- Carries a glass code disc on the end of a motor shaft, at up to 5000 r/min.
- Datum: the face of a shim, 5.9 mm across, that lies on the shaft's end. Shims are picked per motor to set the disc's height.
- Shaft end: 5.98 mm across, 5.5 long, with an M2.5 thread in its middle. A socket-head screw (4.5 mm head, 2.5 high) and a 5.1 x 0.6 lock washer are used.
- Disc: 20 mm outside, 7.3 bore, 1 thick, lying from 4 to 5 mm beyond the datum. It is moved sideways under a microscope until it runs true, then fixed.
- A fixed glass mask stands 5.6 mm beyond the datum.
- On the shaft side the hub turns in a 10 mm hole.
- 100,000 a year.

The disc's seat must run square to the shaft, which asks for turning. Stainless 303 cuts freely and sheds no rust onto the optics.

A 6 mm bore, 5 deep, slides over the shaft's end with 0.02 mm of play, and its floor rests on the shim. The neck outside is 9 mm, so it clears the 10 mm hole by 0.5 all round.

The disc lies against an 11 mm flange, with a bonding face nearly 2 mm wide. A 7 mm pilot enters its 7.3 mm bore. Those 0.15 mm a side are there on purpose: the tracks are centred, not the glass edge.

The screw sits in a 5.4 mm pocket on a 1.7 mm web. With its washer the head ends at 4.8, inside the hub's end at 5.2, and that end stays 0.4 short of the mask's face.

The model, in CadQuery:

```python
"""Disc hub. Origin: the floor that the shim lies on. z points toward the shaft, so the disc lies at z = -4 to -5."""

import cadquery as cq

LEAD_IN = 0.3
Z_SHAFT = 17.5
STUB_D = 6
HUB_D = 9
HUB_GRIP = 5
HUB_WEB = 1.7
HUB_FLANGE = 11
HUB_FLANGE_T = 1
HUB_PILOT = 7
HUB_PILOT_H = 1.2
HUB_SCREW_HOLE = 2.8
HUB_POCKET = 5.4
SHIM = (5.9, 3.1, 0.5)  # DIN 988, 3 x 6; picked from 0.1 to 0.9 after gauging each motor, it sets the disc's gap within 0.1
Z_HUB = Z_SHAFT - SHIM[2]
DISC_T = 1
Z_DISC = 12

HUB_FACE = Z_DISC + DISC_T - Z_HUB
HUB_END = HUB_FACE - HUB_PILOT_H

hub = (
    cq.Workplane("XY", origin=(0, 0, HUB_END))
    .circle(HUB_PILOT / 2)
    .extrude(HUB_PILOT_H)
    .faces("<Z")
    .edges()
    .chamfer(LEAD_IN)
    .faces(">Z")
    .workplane()
    .circle(HUB_FLANGE / 2)
    .extrude(HUB_FLANGE_T)
    .faces(">Z")
    .workplane()
    .circle(HUB_D / 2)
    .extrude(HUB_GRIP - HUB_FACE - HUB_FLANGE_T)
    .faces(">Z")
    .workplane()
    .hole(STUB_D, HUB_GRIP)
    .faces(">Z")
    .edges()
    .chamfer(LEAD_IN)
    .faces("<Z")
    .workplane()
    .cboreHole(HUB_SCREW_HOLE, HUB_POCKET, -HUB_WEB - HUB_END)
)

result = hub
```
